Design the flat cover for a round plastic hinge housing at a patient's knee. Three of the four housings on each machine take it, so 6,000 are needed a year.

Datum: the housing's rim plane, on the hinge axis.
- The rim is 51.6 mm across and 2.5 mm wide.
- Two screw bosses, 6.1 mm across at the top, end flush with the rim, 17.5 mm either side of the axis. They take 2.9 x 13 tapping screws, with holes 11 mm deep. The screws' heads are 5.5 mm across and 2.4 mm high.
- In one housing a damper 25 mm across stands 3.9 mm above the rim. Its two ears lie round the bosses, flush with the rim, and the cover must hold them down.
- Hands, bedding and disinfectant touch the outside, so nothing may catch.

Moulded ABS suits a small visible cover at 6,000 a year. The shape opens straight along the hinge axis, with one degree of draft and no slides.

The cap continues the housing's 51.6 mm outline, and its 2.4 mm edge sits on the rim. It is 6 mm high with a 2 mm roof, which leaves 4 mm inside: just enough for the damper. One cap then fits all three places. A 2 mm outer radius keeps bedding from catching.

Two bosses of about 8.5 mm reach down to the rim plane. They are wider than the housing's 6.1 mm bosses, so they also press on the damper's ears.

Each screw head sinks into a 6 mm recess, 2.6 mm deep, and ends below the surface. Under it 3.4 mm of plastic remains, and 9.6 mm of screw enters the 11 mm hole.

The model, in CadQuery:

```python
"""Knee cap."""

from math import radians, tan
import cadquery as cq

KNEE_D = 52
KNEE_SCREW_Y = 17.5
CAP_H = 6
CAP_R, CAP_WALL = KNEE_D / 2 - 0.2, 2
DRAFT = 1
SIDES = (-1, 1)


def rod(start, toward, d, length, draft):
    """A round bar or hole; with draft it narrows away from its start."""
    return cq.Workplane(
        obj=cq.Solid.makeCone(
            d / 2, d / 2 - length * tan(radians(draft)), length, cq.Vector(*start), cq.Vector(*toward)
        )
    )


def knee_cap(height, boss_from):
    r, lean = CAP_R, height * tan(radians(DRAFT))
    cap = (
        cq.Workplane("XZ")
        .polyline([
            (r, 0),
            (r - lean, height),
            (0, height),
            (0, height - CAP_WALL),
            (r - 2.4 - lean, height - CAP_WALL),
            (r - 2.4, 0),
        ])
        .close()
        .revolve(360, (0, 0, 0), (0, 1, 0))
    )
    cap = cap.edges("%CIRCLE").edges(">>Z[-2]").fillet(0.8)
    cap = cap.faces(">Z").edges().fillet(2)
    down = (0, 0, -1)
    for s in SIDES:
        y = s * KNEE_SCREW_Y
        cap = (
            cap.union(rod((0, y, height - 1), down, 8.6, height - 1 - boss_from, DRAFT))
            .cut(rod((0, y, height), down, 6, 2.6, DRAFT))
            .cut(rod((0, y, height), down, 3.5, height, 0.6))
        )
    return cap


result = knee_cap(CAP_H, 0)
```
